- Elastic piece on the road side of a skateboard truck's steering ring. It holds the ring against its partner spring and helps return it to straight.
- Datum: the seat in the ring, 24.6 mm across. A dished washer under the adjusting nut closes the space 10.5 mm above.
- Pin: 9.53 mm, on the common axis.
- From 2 mm above the seat, a wall of the axle carrier stands 12.8 mm from the axis on one side. Bushing, washer and nut must work beside it while the ring tilts up to 27 degrees.
- The washer's lip reaches about 1.5 mm beyond the bushing's end all round.
- Play at rest: none.
- Open to rain and sand; 20,000 a year.

Room beside the wall decides the shape. A straight bushing as wide as the seat would need a washer reaching about 13.8 mm from the axis, and the wall is at 12.8 mm. The bushing therefore narrows from about 24 mm at the ring to 19 mm under the washer, which then fits and can swing.

The wide end sits in the ring's seat. With its 1.5 mm edge radius it is 24.1 mm across at its widest, so it slips into the 24.6 mm seat.

Polyurethane gives the spring, and the taper lets the piece draw from a mould that parts at its widest line. The height is 11 mm for a 10.5 mm space, so the nut starts with 0.5 mm of squeeze and no play. The bore is 9.7 mm, free to slide as the nut is adjusted.

The part in CadQuery (millimetres):

```python
"""Cone bushing."""

import cadquery as cq

BUSHING_D = 25
BUSHING_BORE = 9.7
CONE_D = 19
CONE_H = 11
BUSHING_EDGE = 1.5
top_d = CONE_D
height = CONE_H

bushing = (
    cq.Workplane("XZ")
    .polyline([
        (BUSHING_BORE / 2, 0),
        (BUSHING_D / 2, 0),
        (top_d / 2, height),
        (BUSHING_BORE / 2, height),
    ])
    .close()
    .revolve(360, (0, 0, 0), (0, 1, 0))
    .faces("%CONE")
    .edges("%CIRCLE")
    .fillet(BUSHING_EDGE)
)

result = bushing
```
